Design an upright that carries winches, instruments and batteries on a towed deep-sea sled; four a year. Put the origin at its outer heel, level with the steel ledge it stands over, with z up. The piece lies on the positive side of x and y. Neighbours lie against its x = 0 and y = 0 faces, but a winch plate butts on from inside, at y = 40 to 65.

M8 bolts cross the x = 0 face at y = 19, z = 31, 98, 213, 438, 568 and 768, and at y = 52.5, z = 98 and 213. They cross the y = 0 face at x = 38, z = 33, 223 and 298. Gear is moved at sea, so any upright may get any of it.

The ledge's rolled root radius is about 9 mm, and a steel flange closes the space at z = 803. A proof lift pulls down with up to 1.5 kN on the bolt at z = 33. It is soaked in seawater.

Two bolting faces at right angles call for an angle section. Pultruded glass-fibre phenolic laminate does not corrode, has less than a quarter of steel's density, and is easily drilled. I use 65 x 65 x 6, which leaves 12.5 mm from the outermost bolt's centre to the leg's edge.

The foot starts at z = 11, clear of the ledge's root radius, and the top ends at z = 800, 3 mm under the flange. The bolts therefore carry the load, not the ends. At the lowest side bolt, 1.5 kN gives 1,500 / (8 x 6) = 31 MPa of bearing. Below that hole 17.5 mm of laminate remains, so shear-out is 1,500 / (2 x 17.5 x 6) = 7 MPa.

The bar is sawn to length and gets eleven 9 mm holes in a jig. Every upright gets all of them, used or not, so that gear can change places.

CAD program (FreeCAD, mm):

```python
"""Right upright."""

import FreeCAD as App
import Part
from FreeCAD import Vector

CAGE_H = 1050
RAIL_T = 5
PAD_T, SOLE_T, STUB_H = 22, 8, 30
CAGE_Z = PAD_T + SOLE_T + STUB_H
TOP_Z = CAGE_Z + CAGE_H
ROW_Z = 234
ROW_PITCH = 33
MID_Z, MID_BOLT_Z = 297, ROW_Z + 3 * ROW_PITCH
DECK_Z = MID_Z + RAIL_T  # top of the steel ledge, which is z = 0 for this piece
ROOT_ROOM = 11  # what nests in a rolled angle ends clear of its root radius
UPRIGHT, UPRIGHT_T, UPRIGHT_X, UPRIGHT_PLAY = 65, 6, 257, 3
RACK_X, UPRIGHT_TOP_Z, UPRIGHT_SIDE = 276, 1070, 38
BEARER_BOLT_Z = 335
BOOM_Z = (600, 525)
BAR_Z = (740, 870)
PLATE_T = 25
PLATE_SCREW_Z = (400, 515)
UPRIGHT_L = TOP_Z - RAIL_T - DECK_Z - UPRIGHT_PLAY
X = Vector(1, 0, 0)
Y = Vector(0, 1, 0)
CLEARANCE = {3: 3.4, 4: 4.5, 5: 5.5, 6: 6.6, 8: 9, 10: 11, 12: 13}


def clear(at, along, m, depth):
    """A clearance hole for a metric screw."""
    return Part.makeCylinder(CLEARANCE[m] / 2, depth, Vector(*at), along)


def angle_bar(w, h, wall, z0, z1, holes=()):
    """A length of angle: the corner on the z axis, the leg w along x and the leg h along y."""
    points = [(0, 0), (w, 0), (w, wall), (wall, wall), (wall, h), (0, h), (0, 0)]
    profile = Part.Face(Part.makePolygon([Vector(x, y, z0) for x, y in points]))
    bar = profile.extrude(Vector(0, 0, z1 - z0))
    if holes:
        bar = bar.cut(list(holes))
    return bar


MIRROR = Vector(1, -1, 0)  # swaps an angle's legs
PLATE_X = UPRIGHT_X + UPRIGHT - PLATE_T / 2
UPRIGHT_HOLES = [clear((RACK_X - UPRIGHT_X, 0, z - DECK_Z), Y, 8, UPRIGHT_T) for z in (MID_BOLT_Z, *PLATE_SCREW_Z, *BAR_Z, UPRIGHT_TOP_Z)]
UPRIGHT_HOLES += [clear((PLATE_X - UPRIGHT_X, 0, z - DECK_Z), Y, 8, UPRIGHT_T) for z in PLATE_SCREW_Z]
UPRIGHT_HOLES += [clear((0, UPRIGHT_SIDE, z - DECK_Z), X, 8, UPRIGHT_T) for z in (BEARER_BOLT_Z, *BOOM_Z)]


def make_left_upright():
    return angle_bar(UPRIGHT, UPRIGHT, UPRIGHT_T, ROOT_ROOM, UPRIGHT_L, UPRIGHT_HOLES)


result = make_left_upright().mirror(Vector(0, 0, 0), MIRROR)
Part.show(result)
```
